- Body of a desktop robot arm: carries the turning axis, covers the electronics. Datum: foot centre at bench level, x forward, z up; mm.
- Foot: top at z 10, 250 × 167; M4 screws from below at x −113, −64, 20, 82, y ±71.
- Turning axis x 33: two 50 × 65 × 7 bearings, fitted from below, top face z 88. Their retainer seats at z 61, four M3 on Ø74. A Ø54 shaft passes upward.
- Turret underside z 93.5. Its Ø3 stop pin, radius 35.5, reaches z 90.7 and must stop at ±153°.
- Belt drive hangs at z 64: M4 at (2, 60), (−7, −51), (−60, 8), (50, ±55).
- Rear connectors M16 × 1.5 at (−73, ±39, 72.5), leaning back 33°. Stop button M10 × 0.75, −y side, x 101, z 76.
- Cooling air: 40 mm fan inside the −y wall, x −36, z 42.
- Overturning 9 N m; yaw 6 N m. Indoors. 150 a year.

The shape is a large thin box with a heavy bearing seat inside. Cut from solid, its 240 × 158 × 82.5 block would weigh 8.4 kg. At 150 a year I sand-cast it in A356 and then mill the outside, seats, threads, vents and surface marks. Walls are 3.5 mm at the foot, the deck 4.5, with 1.2° of draft on the inside. The outside is drawn upright, as milled, and a pattern of that shape would not leave the sand. So the pattern must have 1.2° there too, over stock for milling: 2 mm at the deck, 2 + 82.5 × tan 1.2° = 3.7 mm at the foot.

The bearings sit in an Ø82 tower hanging from the deck. Their seat is bored from below in one pass, up to a 4.5 mm lip that holds the upper ring. That leaves 8.5 mm of wall, enough for the retainer's M3 threads. The belt drive and its guard hang on five drafted posts.

The stop groove is 2.5 mm deep in the deck, just outside the bearing bore, where the tower backs it. At 6 N m the pin pushes with 6 / 0.0355 = 170 N.

The rear slopes at 45°, so the connectors point up and back, with cast pads behind them. Each foot screw has its own rib. Seven slots in each side and a slanted row in front let the air through.

The part in build123d (millimetres):

```python
"""Base housing."""

import functools
from math import atan2, degrees, hypot, radians, tan
from build123d import *

YAW_X = 33
OVERRUN = 3  # from a limit to its stop pin
LIMITS = {"yaw": (-150, 150), "shoulder": (-60, 30), "lower elbow": (0, 90), "upper elbow": (-90, 90), "wrist": (-90, 90),
          "roll": (-120, 120), "finger": (-30, 35), "tip": (0, 30)}  # from the straight arm
PITCH = {2: 0.4, 2.5: 0.45, 3: 0.5, 4: 0.7, 5: 0.8, 6: 1}
N7 = 0.01
DOT, DOT_PITCH, DOT_INSET = 1.1, 4.5, 4.5
YAW_BEARING = (50, 65, 7)
FOOT_TOP = 10
FOOT_SCREWS = [(x, y) for x in (-113, -64, 20, 82) for y in (-71, 71)]
BASE_FRONT, BASE_REAR, BASE_SIDE, DECK, REAR_HEIGHT, BASE_EDGE = 118, -122, 79, 92.5, 26.5, 2
DECK_REAR = BASE_REAR + DECK - REAR_HEIGHT
WALL, ROOF, DRAFT, CAST_FILLET = 3.5, 4.5, 1.2, 3
VENT_X, VENT_Z, VENT_LENGTH, VENT_HEIGHT, VENT_PITCH, VENTS = -36, 52, 30, 4, 8.2, 7
SLANT_WIDTH, SLANT_RISE, SLANT_PITCH = 3.3, 11.5, 7.7
BASE_BAND_Z, BASE_BAND_END, SLOT_DEPTH = 39.5, 74.5, 6
CHEVRON_Y, CHEVRON_Z, CHEVRON_PITCH, CHEVRON_ARM, CHEVRON_STROKE, CHEVRON_DEPTH = 60, 80, 6.5, 2.2, 1.7, 0.6
BUTTON_X, BUTTON_Z, BUTTON_THREAD = 101, 76, (10, 0.75)
SOCKET_X = -73
SOCKET_Y = 39
SOCKET_Z = 72.5
SOCKET_TILT = 33
SOCKET_THREAD = (16, 1.5)
SOCKET_SEAT = 19.5
TOWER_D = 82
TOWER_END = 61
YAW_LIP = 61
YAW_SEAT_TOP = DECK - 4.5
RETAINER_BOLTS = 74
YAW_SEAT = YAW_BEARING[1] - N7
YAW_STOP = (3, 8)
YAW_STOP_R = 35.5
YAW_STOP_DEPTH = 2.5
BRACKET_TOP = 64
BRACKET_POSTS, GUARD_POSTS = [(2, 60), (-7, -51), (-60, 8)], [(50, -55), (50, 55)]
FLIP = Rot(180, 0, 0)


def drive_side(y):
    return Plane((0, y, 0), (1, 0, 0), (0, -1, 0))


def level(z):
    return Plane.XY.offset(z)


def spots(points, z, down=False):
    """Places at the given x and y on a face that looks up, or down."""
    return [Pos(x, y, z) * (FLIP if down else Location()) for x, y in points]


def outline(corners, plane=Plane.XY):
    """A sketch through the corners. A third number is a corner's radius, or its chamfer if negative."""
    with BuildSketch() as sketch:
        turn = sum(a[0] * b[1] - b[0] * a[1] for a, b in zip(corners, [*corners[1:], corners[0]]))
        Polygon(*[c[:2] for c in (corners if turn > 0 else corners[::-1])], align=None)
        for x, y, size in (c for c in corners if len(c) == 3):
            corner = sketch.vertices().sort_by_distance((x, y, 0))[0]
            fillet(corner, size) if size > 0 else chamfer(corner, -size)
    return plane * sketch.sketch


def half_section(*corners):
    """Corners as (radius, z), for a revolve about z."""
    return outline(corners, Plane.XZ)


def rounded(sketch, radius):
    """The sketch with its outer corners rounded, as a cutter leaves a pocket."""
    with BuildSketch() as result:
        add(sketch)
        offset(amount=-radius, kind=Kind.ARC)
        offset(amount=radius, kind=Kind.ARC)
    return result.sketch


class Bore(BasePartObject):
    """A hole down from its place, in steps of (diameter, depth), with a lead-in and a drill's point if asked for."""

    def __init__(self, *steps, lead=0, point=False):
        rim, top = [(0, 0), (steps[0][0] / 2 + lead, 0)], lead
        for diameter, depth in steps:
            rim += [(diameter / 2, -top), (diameter / 2, -depth)]
            top = depth
        rim.append((0, -top - point * steps[-1][0] / 2 / tan(radians(70))))
        wire = Wire.make_polygon([(r, 0, z) for r, z in dict.fromkeys(rim)])
        super().__init__(Solid.revolve(Face(wire), 360, Axis.Z), mode=Mode.SUBTRACT)


def Tapped(size, depth, point=True):
    return Bore((size, depth), (size - PITCH[size], depth + 2 * PITCH[size]), point=point)


def Dot():
    return Cone(0, DOT / 2, DOT / 2, align=(Align.CENTER, Align.CENTER, Align.MAX), mode=Mode.SUBTRACT)


def slant_band(end):
    """The ends of the slots of a slanted vent, about the band's middle line."""
    count, half = round((end + SLANT_RISE / 4) / SLANT_PITCH - 0.5), SLANT_RISE / 2
    middles = [k * SLANT_PITCH for k in range(-count, count + 1)]
    return [[(y, middle - y) for y in (max(middle - half, -end), min(middle + half, end))] for middle in middles]


def strokes(lines, width):
    with BuildSketch() as sketch:
        for a, b in lines:
            with Locations(((a[0] + b[0]) / 2, (a[1] + b[1]) / 2)):
                SlotCenterToCenter(hypot(b[0] - a[0], b[1] - a[1]), width, rotation=degrees(atan2(b[1] - a[1], b[0] - a[0])))
    return sketch.sketch


def base_profile(grow=0):
    """The housing from the side."""
    lean = grow * tan(radians(22.5))
    return [(BASE_REAR - grow, FOOT_TOP), (BASE_FRONT + grow, FOOT_TOP), (BASE_FRONT + grow, DECK + grow),
            (DECK_REAR - lean, DECK + grow), (BASE_REAR - grow, REAR_HEIGHT + lean)]


def socket_places():
    return [Pos(SOCKET_X, y, SOCKET_Z) * Rot(0, -SOCKET_TILT, 0) for y in (-SOCKET_Y, SOCKET_Y)]


def cast_post(diameter, end):
    """A drafted post that hangs from the deck, with its fillet."""
    radius, ceiling = diameter / 2, DECK - ROOF
    top = radius + (ceiling - end) * tan(radians(DRAFT))
    return half_section((0, end), (radius, end), (top, ceiling, CAST_FILLET), (top + CAST_FILLET + 0.2, ceiling),
                        (top + CAST_FILLET + 0.2, ceiling + 1), (0, ceiling + 1))


@functools.cache
def base_room(stock=0):
    """The hollow of the casting; stock is left on the ends of tower and posts"""
    with BuildPart() as tower:
        revolve(cast_post(TOWER_D, TOWER_END - stock), Axis.Z)
    with BuildPart() as post:
        revolve(cast_post(11, BRACKET_TOP - stock), Axis.Z)
    with BuildSketch() as plan:  # with a rib for each of the foot's screws
        with Locations(((BASE_FRONT + BASE_REAR) / 2, 0)):
            Rectangle(BASE_FRONT - BASE_REAR - 2 * WALL, 2 * (BASE_SIDE - WALL))
        for x, y in FOOT_SCREWS:
            corner = x < DECK_REAR - 20
            with Locations((x - 4 * corner, y * 1.07)):
                RectangleRounded(10 + 8 * corner, 20, 4.9, mode=Mode.SUBTRACT)
    with BuildPart() as room:
        extrude(level(FOOT_TOP - 4) * rounded(plan.sketch, 5.5), DECK, taper=DRAFT)
        under = DECK_REAR + ROOF * tan(radians(22.5))
        extrude(outline([(under - DECK + ROOF, 0), (130, 0), (130, DECK - ROOF), (under, DECK - ROOF, 8)], Plane.XZ), BASE_SIDE, both=True, mode=Mode.INTERSECT)
        roof = [f for f in room.faces() if f.normal_at().Z > 0.5]
        fillet([e for f in roof for e in f.edges() if sum(e in g.edges() for g in roof) == 1], CAST_FILLET)
        with Locations((YAW_X, 0)):
            add(tower.part, mode=Mode.SUBTRACT)
        with Locations(*BRACKET_POSTS, *GUARD_POSTS):
            add(post.part, mode=Mode.SUBTRACT)
        # pads for the connectors
        for place in socket_places():
            with BuildSketch(Plane(place).offset(-6)):
                Circle(12)
            with BuildSketch(Plane(place).offset(4)):
                Circle(21)
            loft(mode=Mode.SUBTRACT)
    return room.part


def side_dots():
    """The row of dots up the front of each side, along the deck and down the slope."""
    _, *corners = base_profile(-DOT_INSET)
    corners[0], dots = (corners[0][0], FOOT_TOP + DOT_INSET), []
    for a, b in zip(map(Vector, corners), map(Vector, corners[1:])):
        count = round((b - a).length / DOT_PITCH)
        dots += [tuple(a + (b - a) * k / count)[:2] for k in range(count)]
    return dots


def chevrons():
    points = [(side * (CHEVRON_Y + k * CHEVRON_PITCH + CHEVRON_ARM / 2), side) for side in (-1, 1) for k in (-1, 0, 1)]
    return [[(y - side * CHEVRON_ARM, CHEVRON_Z + CHEVRON_ARM), (y, CHEVRON_Z), (y - side * CHEVRON_ARM, CHEVRON_Z - CHEVRON_ARM)] for y, side in points]


def yaw_stop_arc():
    """Half the angle of the groove's centre line."""
    return LIMITS["yaw"][1] + OVERRUN - degrees(0.5 / YAW_STOP_R)


with BuildPart() as housing:
    side = base_profile()
    extrude(outline(side[:2] + [(*c, BASE_EDGE) for c in side[2:]], Plane.XZ), BASE_SIDE, both=True)
    fillet([e for e in housing.edges() if abs(e.center().Y) > BASE_SIDE - 0.1 and e.center().Z > FOOT_TOP + 1], BASE_EDGE)
    add(base_room(), mode=Mode.SUBTRACT)
    # seat of the yaw bearings, the stop pin's groove, screw holes
    with Locations(*spots([(YAW_X, 0)], TOWER_END, down=True)):
        Bore((YAW_SEAT, YAW_SEAT_TOP - TOWER_END), (YAW_LIP, DECK), lead=0.5)
        with PolarLocations(RETAINER_BOLTS / 2, 4, 45):
            Tapped(3, 7)
    with BuildSketch(level(DECK)):
        SlotArc(CenterArc((YAW_X, 0), YAW_STOP_R, -yaw_stop_arc(), 2 * yaw_stop_arc(), mode=Mode.PRIVATE), YAW_STOP[0] + 1)
    extrude(amount=-YAW_STOP_DEPTH, mode=Mode.SUBTRACT)
    with Locations(*spots(FOOT_SCREWS, FOOT_TOP, down=True)):
        Tapped(4, 8.5)
    with Locations(*spots(BRACKET_POSTS + GUARD_POSTS, BRACKET_TOP, down=True)):
        Tapped(4, 8.5)
    # vents and dots on both sides
    for y in (-BASE_SIDE, BASE_SIDE):
        with BuildSketch(drive_side(y)):
            with Locations((VENT_X, VENT_Z)), GridLocations(0, VENT_PITCH, 1, VENTS):
                RectangleRounded(VENT_LENGTH, VENT_HEIGHT, 1.7)
        extrude(amount=SLOT_DEPTH, both=True, mode=Mode.SUBTRACT)
        with Locations(*[Pos(x, y, z) * Rot(-90 if y > 0 else 90, 0, 0) for x, z in side_dots()]):
            Dot()
    # slanted vent and chevrons in front
    front = Plane.YZ.offset(BASE_FRONT)
    extrude(front * Pos(0, BASE_BAND_Z) * strokes(slant_band(BASE_BAND_END), SLANT_WIDTH), -SLOT_DEPTH, mode=Mode.SUBTRACT)
    extrude(front * strokes([c[k:k + 2] for c in chevrons() for k in (0, 1)], CHEVRON_STROKE), -CHEVRON_DEPTH, mode=Mode.SUBTRACT)
    with Locations(drive_side(-BASE_SIDE) * Pos(BUTTON_X, BUTTON_Z)):
        Bore((BUTTON_THREAD[0], 8))
    with Locations(*[place * Pos(0, 0, 8) for place in socket_places()]):
        Bore((SOCKET_SEAT, 8), (SOCKET_THREAD[0], 17))

result = housing.part
```
